Design the shaft of an electric spindle that drives 0.5 to 4 mm tools at 80,000 rpm and 140 W in a lathe's coolant; 1,500 a year. Ahead of the front bearings' seating face, in mm, lie an air-purged cap (14 bore, then 10.1 from 4.5 to 7), the spanner-tightened collet nut (9.2 pilot bore from 12.1 to 15.4, then M9x0.5) and the collet (4.98 tail from 8.4, taper 12 degrees a side, 6.74 across at 19.8); behind it lie two 8x16x4 bearings with a 4 spacer between, a lock ring (8.01 bore from 12 to 13.8, then M8x0.5 to 17), magnet and balance rings of 4.3 bore from 19.5 to 57.5, and a 3x8x4 bearing from 61.5. The cutter puts 20 N sideways, 39 ahead of that face, and 30 N thrust; shanks reach 25 into the nose, and the front bearings must come off over the 7.4 rotor.

The magnet's bore sets the slimmest long section: 4.24 mm, with 0.03 mm a side for adhesive. The rear bearing carries 20 × 45 / 57.5 = 16 N, 44 mm from the step, so the shaft sees 16 × 44 / 7.5 mm³ = 94 MPa there, before any notch effect. Hardened stainless 420 carries that and resists coolant.

I turn it from bar, mill the flats, harden it, then grind journals, pilot and taper on one axis. The journals are only 0.003 mm oversize, because thin bearing rings swell. Undercuts let the wheel run out at their shoulders. A 9.192 mm pilot centres the nut, which its thread alone would not.

The 9.8 mm collar leaves 0.15 mm a side in the cap for the outgoing air. A 12.6 mm slinger behind that gap throws off coolant that gets through. The 8 mm flats lie between cap and nut, where a spanner reaches. A 4.1 mm bore, ending 27.3 mm from the nose, takes long shanks.

The model, in build123d:

```python
"""Shaft, along Z with its tool end negative. z = 0 lies 32.5 behind the front bearings' seating face, which is at FRONT_Z."""

import math
from build123d import *

RELIEF_W = 1.1
RELIEF_UNDER = 0.8
EDGE = 0.3  # usual chamfer
ENTRY = 0.5  # lead-in of a close fit: its length, and on the diameter
BOND = 0.06
FLANGE_D = 40
UNDERCUT_W = 0.8
UNDERCUT = 0.4
FRONT_BEARING = JOURNAL_D, FRONT_OD, FRONT_W, _, _ = 8, 16, 4, 2.4, 11
REAR_BEARING = TAIL_D, REAR_OD, REAR_W, _, _ = 3, 8, 4, 1.6, 6
FRONT_Z, REAR_Z = -32.5, 29
TIGHT = 0.003  # journals and rings are graded to 0.001 and matched; more would overload the thin rings
SPACER_L = 4
PAIR_Z = FRONT_Z + 2 * FRONT_W + SPACER_L
LOCK_THREAD = 8
LOCK_L = 5
LOCK_PILOT = 1.8
CORE_Z = -9
CORE_L = 30
ARBOR_D = 4.3
MAGNET_L = 32
BALANCE_L = 3
MAGNET_Z = CORE_Z - (MAGNET_L - CORE_L) / 2
ROTOR_Z = MAGNET_Z - BALANCE_L
NUT_Z = -56.3
NUT_MOUTH = 5.4
NUT_LAND = 0.6
COLLET_D = 7
COLLET_END_D = 5
COLLET_HEAD = 3
TAPER = 12  # degrees a side
SLOPE = 2 * math.tan(math.radians(TAPER))
COLLET_Z = NUT_Z + NUT_LAND - (NUT_MOUTH - COLLET_END_D) / 2
SHAFT_Z, SHAFT_END_Z = -52.3, REAR_Z + REAR_W
NOSE_THREAD = 9  # M9 x 0.5
PILOT_D, PILOT_Z, PILOT_PLAY = 9.2, -47.2, 0.008  # ground; centres the nut
COLLAR_D, COLLAR_Z, SHAFT_FLATS, SHAFT_FLAT_Z, SHAFT_FLAT_W = 9.8, -43, 8, -41.2, 3
SLINGER_D, SLINGER_Z, SLINGER_W = 12.6, -36.5, 1.5
SOCKET_D, SOCKET_Z, TOOL_BORE, TOOL_Z = 5, -39, 4.1, -25  # guide for the collet's tail, room for a 4 mm shank
NECK_D, JOURNAL_Z, LOCK_Z = LOCK_THREAD - RELIEF_UNDER, PAIR_Z + LOCK_PILOT - EDGE, PAIR_Z + LOCK_L
SHAFT_FITS = PILOT_D - PILOT_PLAY, JOURNAL_D + TIGHT, ARBOR_D - BOND, TAIL_D + TIGHT
MOUTH_D = COLLET_D - (SHAFT_Z - COLLET_Z - COLLET_HEAD) * SLOPE
TAPER_Z = SHAFT_Z + (MOUTH_D - SOCKET_D) / SLOPE


def turned(*outline, mode=Mode.ADD):
    """Revolves an outline of (diameter, z), closed along the axis."""
    with BuildSketch(Plane.XZ) as half:
        Polygon((0, outline[0][1]), *[(d / 2, z) for d, z in outline], (0, outline[-1][1]), align=None)
    revolve(half.sketch, Axis.Z, mode=mode)


def bore(d, start, end):
    turned((d, start), (d, end), mode=Mode.SUBTRACT)


def groove(d, start, width):
    """Cuts the outside down to diameter d."""
    with BuildSketch(Plane.XY.offset(start)) as ring:
        Circle(FLANGE_D)
        Circle(d / 2, mode=Mode.SUBTRACT)
    extrude(ring.sketch, width, mode=Mode.SUBTRACT)


def flats(across, count, middle, width, turn=0):
    with Locations((0, 0, middle)), PolarLocations(across / 2, count, turn):
        Box(across, across, width, align=(Align.MIN, Align.CENTER, Align.CENTER), mode=Mode.SUBTRACT)


pilot, journal, arbor, tail = SHAFT_FITS
with BuildPart() as shaft:
    # nose: thread, pilot, collar and slinger
    turned((NOSE_THREAD - 2 * EDGE, SHAFT_Z), (NOSE_THREAD, SHAFT_Z + EDGE), (NOSE_THREAD, PILOT_Z), (pilot, PILOT_Z),
           (pilot, COLLAR_Z), (COLLAR_D, COLLAR_Z), (COLLAR_D, FRONT_Z))
    turned((SLINGER_D, SLINGER_Z), (SLINGER_D, SLINGER_Z + SLINGER_W))
    # front journal, lock thread, rotor seat and rear journal
    turned((journal, FRONT_Z), (journal, JOURNAL_Z - ENTRY), (journal - ENTRY, JOURNAL_Z))
    turned((LOCK_THREAD, JOURNAL_Z), (LOCK_THREAD, LOCK_Z), (NECK_D, LOCK_Z + RELIEF_UNDER / 2), (NECK_D, ROTOR_Z),
           (arbor, ROTOR_Z), (arbor, REAR_Z), (tail, REAR_Z), (tail, SHAFT_END_Z - ENTRY), (tail - ENTRY, SHAFT_END_Z))
    groove(NOSE_THREAD - RELIEF_UNDER, PILOT_Z - RELIEF_W, RELIEF_W)
    groove(NECK_D, JOURNAL_Z, RELIEF_W)
    groove(JOURNAL_D - UNDERCUT, FRONT_Z, UNDERCUT_W)
    groove(TAIL_D - UNDERCUT, REAR_Z, UNDERCUT_W)
    flats(SHAFT_FLATS, 2, SHAFT_FLAT_Z, SHAFT_FLAT_W)
    turned((MOUTH_D, SHAFT_Z), (SOCKET_D, TAPER_Z), (SOCKET_D, SOCKET_Z), mode=Mode.SUBTRACT)
    bore(TOOL_BORE, SOCKET_Z, TOOL_Z)

result = shaft.part
```
